This ring is the standing half of a self-aligning roller bearing. Dimensions are from the bearing's centre.

- Housing: 100 mm H7 bore, 25 mm wide seat, shoulder fillets up to 1.5 mm.
- Inside run two rows of 19 barrel rollers, all touching one sphere of 45 mm radius. In line, they bear from 4.3 to 13.7 degrees of latitude on each side.
- The roller set tilts up to 1.5 degrees under load and must stay fully supported. On the bench it swivels freely.
- At assembly the set, part filled, enters crosswise and reaches 42.9 mm from the centre.
- Static load is 105 kN radial, with 14 kN on the top roller.
- Grease comes from one 4 mm hole at the middle of the housing bore, at an unknown angle, and must arrive between the rows.
- 5,000 a year.

The rollers press hard on a small area, so the ring is bearing steel 100Cr6: forged, turned from both sides, drilled, hardened, then ground and honed.

The raceway is one sphere of 45 mm radius. It must carry rollers up to 13.7 + 1.5 = 15.2 degrees. Its edge lies 12 mm from the middle, at 15.5 degrees, because the mouth chamfer is only 0.5 mm deep. A chamfer 1 mm deep would end the raceway at 14.8. The edge's radius of 43.4 mm lets the part-filled set through.

A groove 4.4 mm wide finds the housing's grease hole at any angle. It is 0.7 mm deep and leaves 4.3 mm of wall. Three 2 mm holes at 120 degrees lead inward at the middle. Their edges are 1 mm off centre, while the tilted rollers bear no nearer than about 2 mm.

Outer corners of R2 clear the housing's fillets.

The part in FreeCAD (millimetres):

```python
"""Outer ring."""

import FreeCAD as App
import Part
from FreeCAD import Vector
from math import sqrt

OUTSIDE = 100
WIDTH = 25
CORNER_R = 2
SPHERE_R = 45
CLEARANCE = 0.08  # radial, class C3, set by choosing the rollers' grade
ROLLER_D = 10.4
CONTACT_R = ROLLER_D / 2 + CLEARANCE / 4  # from a roller's centre to either raceway
PITCH_R = SPHERE_R - CONTACT_R
MOUTH_CHAMFER = 0.8  # across the face
MOUTH_DEPTH = 0.5  # kept shallow, so that the raceway carries the whole barrel 1.8 degrees out of line
GROOVE_FLAT, GROOVE_DEPTH, GROOVE_R = 2.5, 0.7, 1
OIL_HOLE_D = 2
OIL_HOLES = 3
RACE_EDGE = sqrt(SPHERE_R ** 2 - (WIDTH / 2 - MOUTH_DEPTH) ** 2), WIDTH / 2 - MOUTH_DEPTH
MOUTH = RACE_EDGE[0] + MOUTH_CHAMFER, WIDTH / 2

AXIS = Vector(0, 0, 1)

raceway = Part.Arc(
    Vector(RACE_EDGE[0], 0, RACE_EDGE[1]),
    Vector(SPHERE_R, 0, 0),
    Vector(RACE_EDGE[0], 0, -RACE_EDGE[1]),
).toShape()
outline = Part.makePolygon([
    Vector(RACE_EDGE[0], 0, -RACE_EDGE[1]),
    Vector(MOUTH[0], 0, -MOUTH[1]),  # chamfers at both mouths
    Vector(OUTSIDE / 2, 0, -WIDTH / 2),
    Vector(OUTSIDE / 2, 0, WIDTH / 2),
    Vector(MOUTH[0], 0, MOUTH[1]),
    Vector(RACE_EDGE[0], 0, RACE_EDGE[1]),
])
profile = Part.Face(Part.Wire([raceway] + outline.Edges))
ring = profile.revolve(Vector(0, 0, 0), AXIS, 360)
corners = [
    e for e in ring.Edges
    if isinstance(e.Curve, Part.Circle) and abs(e.Curve.Radius - OUTSIDE / 2) < 1e-4
]
ring = ring.makeFillet(CORNER_R, corners)

# lubrication groove
groove_x = OUTSIDE / 2 - GROOVE_DEPTH + GROOVE_R
groove_z = GROOVE_FLAT / 2
bend = GROOVE_R / sqrt(2)
top = Vector(groove_x, 0, groove_z + GROOVE_R)
flat_top = Vector(groove_x - GROOVE_R, 0, groove_z)
flat_bottom = Vector(groove_x - GROOVE_R, 0, -groove_z)
bottom = Vector(groove_x, 0, -groove_z - GROOVE_R)
groove_wire = Part.Wire([
    Part.Arc(top, Vector(groove_x - bend, 0, groove_z + bend), flat_top).toShape(),
    Part.LineSegment(flat_top, flat_bottom).toShape(),
    Part.Arc(flat_bottom, Vector(groove_x - bend, 0, -groove_z - bend), bottom).toShape(),
    Part.LineSegment(bottom, top).toShape(),
])
groove = Part.Face(groove_wire).revolve(Vector(0, 0, 0), AXIS, 360)
ring = ring.cut(groove)

oil_hole = Part.makeCylinder(
    OIL_HOLE_D / 2, OUTSIDE / 2 - PITCH_R, Vector(PITCH_R, 0, 0), Vector(1, 0, 0)
)
for i in range(OIL_HOLES):
    ring = ring.cut(oil_hole.rotated(Vector(0, 0, 0), AXIS, i * 360 / OIL_HOLES))

result = ring
Part.show(result)
```
